Two circuit boards in a hire robot have to be exchanged quickly, so each gets a carrier that can be fitted and tested on the bench; 400 a year. The board is 100 × 80 mm with M3 fixing points at 90 × 70 mm, and its centre is the datum. The carrier lies on a flat steel seat with M5 threads on the long centreline, 62 mm to the front and 61 mm to the rear. An antenna with an M6 stud and a 16 mm base also screws into the seat through the carrier, 61 mm to the rear and 24 mm to one side: left in one place, right in the other. Walls or edges limit the carrier to 81 mm lengthwise and 55 mm sideways from the datum.

The carrier bears only a board, and the steel seat supports it all over. Flat 2 mm sheet of 5052 is enough, laser-cut and tumbled to take off the sharp edges.

It measures 142 × 102 mm with 12 mm corners. The length puts both M5 screws outside the board, so a mechanic takes out two screws and the antenna, and lifts board and tray together without touching the four small ones. Four 4.2 mm holes at 90 × 70 mm hold clinched standoffs, which keep the solder side off the metal.

There are antenna holes on both sides of the centreline, though each place uses one. That way a single tray fits left and right, and a depot stocks one part. The antenna's base ends 3 mm from the board's edge.

The model, in OpenSCAD:

```openscad
// Board tray.

$fn = 96;

sides = [-1, 1];  // front, rear
clear_5 = 5.5;
clear_6 = 6.6;
tray_size = [142, 102];
tray_r = 12;
tray_t = 2;
tray_screws = [[-62, 0], [61, 0]];
antenna_at = [61, 24];
board_screws = corners(45, 35);
standoff_d = 4.2;  // clinch standoffs

function corners(dx, dy) = [for (i = [-1, 1], j = [-1, 1]) [i * dx, j * dy]];

function mirrored(points) = [for (side = sides, p = points) [p.x, side * p.y]];

// Round holes
module holes(points, d) {
    for (p = points)
        translate(p)
            circle(d = d);
}

module rounded_rectangle(size, r) {
    offset(r = r)
        square([size.x - 2 * r, size.y - 2 * r], center = true);
}

linear_extrude(height = tray_t)
    difference() {
        rounded_rectangle(tray_size, tray_r);
        holes(tray_screws, clear_5);
        holes(mirrored([antenna_at]), clear_6);
        holes(board_screws, standoff_d);
    }
```
